- Foot of a small drone that lands on the trailing edges of its folded wings.
- Datum: the trailing edge, where a 3 mm carbon rod stands out by 17 mm. The rod is anchored in the wing in a sleeve 6 mm across.
- The foot covers the rod's end and touches the ground.
- Load: 12 N at rest on the most loaded foot, allow 37 N at touchdown, mostly along the rod.
- Flat landing pads, some scuffing and sideways knocks. Sun, dry.
- It should be cheap to replace.
- Twenty a year.

A bare carbon rod would splinter on the ground and mark the pad, so the foot is a blunt cap over it. It is 6 mm across, the same as the sleeve in the wing, and 20 mm long. The 3.1 mm hole is 17 mm deep, so the cap meets the trailing edge and covers the whole rod, with 3 mm of solid material at the tip.

At touchdown the rod presses on that tip with 37 N over 7 mm², about 5 MPa, which a tough resin takes. Resin printing also avoids the weak layers that a filament print this slim would have across its length when knocked sideways. It prints standing on its open end. Sun makes such a resin brittle in time, and a brittle cap cracks when knocked sideways, so its outside must get a coat of opaque paint before it is fitted.

The ground end has a 2 mm radius, so it slides rather than catches. The cap is bonded to the rod.

CAD program (CadQuery, mm):

```python
"""Landing peg. A cap on the carbon rod that takes the landing into the wing."""

import cadquery as cq

PEG_D = 6
PEG_LENGTH = 20
PEG_ROD, PEG_DEPTH = (3, 62), 45

result = (
    cq.Workplane("XY")
    .circle(PEG_D / 2)
    .extrude(PEG_LENGTH)
    .faces(">Z")
    .edges()
    .fillet(2)
    .faces("<Z")
    .workplane()
    .hole(PEG_ROD[0] + 0.1, PEG_ROD[1] - PEG_DEPTH)
)
```
